A battery tube weighing about 1.1 kg lies along the bottom deck of an underwater vehicle in two clamps, and this part is the lower half of each, 120 a year in all. Take the tube's axis as the datum. The tube is 69 mm in diameter where it is gripped, with a glued rubber liner 2.5 mm thick when closed, which pushes back with about 180 N a screw. The deck's top lies 39 mm below the axis and has a groove 100.5 x 12.5 mm, 2 mm deep. M4 screws come up through the deck at 43 mm each side, pass this part, and thread into the upper half, which meets it at the height of the axis. The clamp must not crush the tube however hard the screws are turned. Expect sea water and rough handling.

The screws must not crush the tube, so the two flat top faces meet the upper half and take the clamping force. The rubber is squeezed only as far as the seat's radius of 37 allows (34.5 + 2.5).

It is a plain block with a half-round seat, routed from 12 mm rigid PVC plate, to which the liner glues. It is 100 wide and 41 high, and its foot drops 2 into the deck's groove, which takes side loads off the screws. Under the tube 4 mm is left, resting on the deck.

Two 4.5 holes run the full height at ±43, drilled in a jig. They leave 3.75 of wall to the seat at the top face and 4.75 outside. There are no threads here: one long screw a side holds deck, cradle and upper half together.

The part in CadQuery (millimetres):

```python
"""Battery cradle. Origin on the tube's axis, which runs along z; y is up, so AFT points up in this part."""

import cadquery as cq

DECK_T = 8
CLAMP_T = 12
HOUSING = 2
SIDES = (1, -1)  # port, starboard
CLEAR = {2: 2.4, 2.2: 2.5, 2.5: 2.9, 3: 3.4, 3.5: 3.9, 4: 4.5, 5: 5.3}
LOWER_Z = 17
LOWER_TOP = LOWER_Z + DECK_T
POD_Z = 64
POD_SEAT_D = 69
POD_LINER = 2.5
CRADLE_HALF = 50
CRADLE_BOLT_X = 43

foot = LOWER_TOP - HOUSING - POD_Z
seat = cq.Workplane("XY").circle(POD_SEAT_D / 2 + POD_LINER).extrude(CLAMP_T / 2, both=True)
bolts = (
    cq.Workplane("XZ")
    .pushPoints([(s * CRADLE_BOLT_X, 0) for s in SIDES])
    .circle(CLEAR[4] / 2)
    .extrude(-foot)
)
cradle = (
    cq.Workplane("XY", origin=(0, foot, 0))
    .box(2 * CRADLE_HALF, -foot, CLAMP_T, centered=(True, False, True))
    .edges("|Z and >Y")
    .fillet(2)
    .cut(seat)
    .cut(bolts)
)

result = cradle
```
